Please design the seal between a pump motor's housing and the terminal box on top of it. The joint must keep splashed water out to IP54.

Zero is the centre of the housing's plinth, with x along the shaft toward the fan. The plinth measures 88 mm along x and 85.5 mm across. Its milled top is a rim 3 mm wide round a hollow, with a boss at each corner for an M6 screw, at 73 × 70 mm.

The box's underside is a flat cast face that covers the plinth except for the tips of its corners. Four round lands stand 1.2 mm proud of it at the screws, 10 mm across at their tips and 10.3 mm at their roots. They must seat metal to metal on the bosses, because they earth the box.

Motor leads rise through a 15 × 52 mm opening in the box's floor, centred at x = −31 mm. Its cast edges must not chafe them.

Air reaches 40 °C, and the motor housing 95 °C. Yearly need: 3,000.

This joint has to seal without disturbing the earth path through the lands. A flat gasket does it, cut from 1.5 mm NBR sheet on a steel-rule die. Soft rubber follows the cast face of the box, and the die is a cheap tool for a plain outline. NBR is good for about 100 °C, which leaves only 5 °C over the hot housing, and so near its limit it hardens and loses its spring over the years. The sheet must therefore change to equally soft EPDM, 1.5 mm thick and good for about 130 °C; the die stays the same.

The lands fix the gap at 1.2 mm, so the rubber is squeezed by 0.3 / 1.5 = 20% however hard the screws are tightened. The holes round them are 10.6 mm. That clears the 10.3 mm roots, and no rubber gets trapped under a land.

The sheet is 89 × 86 mm, slightly larger than the plinth, so the narrow 3 mm rim is covered over its full width.

The window for the leads is 13 × 50 mm, centred at x = −31 mm. It is 1 mm smaller on every side than the opening in the box's floor, so the leads touch rubber before they touch a cast edge.

CAD program (build123d, mm):

```python
"""Box gasket."""

from build123d import *

BOX_X = 191
PLINTH = (88, 85)
BOX_SCREWS = (73, 70)
BOX_LAND = 10  # round each screw a bare land passes through the gasket and seats on the plinth
GASKET_SHEET = 1.5
LEAD_HOLE_X = 160
LEAD_HOLE = (15, 52)


def outline(points, plane=Plane.XY):
    """A face through corners (u, v) or (u, v, corner radius)."""
    turning = sum(a[0] * b[1] - a[1] * b[0] for a, b in zip(points, points[1:] + points[:1]))
    with BuildSketch(plane) as sketch:
        Polygon(*[p[:2] for p in (points if turning > 0 else points[::-1])], align=None)
        for p in points:
            if len(p) > 2:
                fillet(sketch.vertices().sort_by_distance((p[0], p[1], 0))[0], p[2])
    return sketch.sketch


def corners(size):
    return [(u * size[0] / 2, v * size[1] / 2) for u in (-1, 1) for v in (-1, 1)]


def oblong(size, radius, u=0, v=0):
    """Corners of a rounded rectangle about (u, v)."""
    return [(u + a * size[0] / 2, v + b * size[1] / 2, radius) for a, b in ((1, -1), (1, 1), (-1, 1), (-1, -1))]


BOX_GASKET = dict(edge=oblong([size + 1 for size in PLINTH], 2), window=oblong([size - 2 for size in LEAD_HOLE], 3, LEAD_HOLE_X - BOX_X),
                  screws=BOX_SCREWS, hole=BOX_LAND + 0.6)


def flat_gasket(edge, window, screws, hole):
    with BuildPart() as gasket:
        with BuildSketch():
            add(outline(edge))
            add(outline(window), mode=Mode.SUBTRACT)
            with Locations(*corners(screws)):
                Circle(hole / 2, mode=Mode.SUBTRACT)
        extrude(amount=GASKET_SHEET)
    return gasket.part


result = flat_gasket(**BOX_GASKET)
```
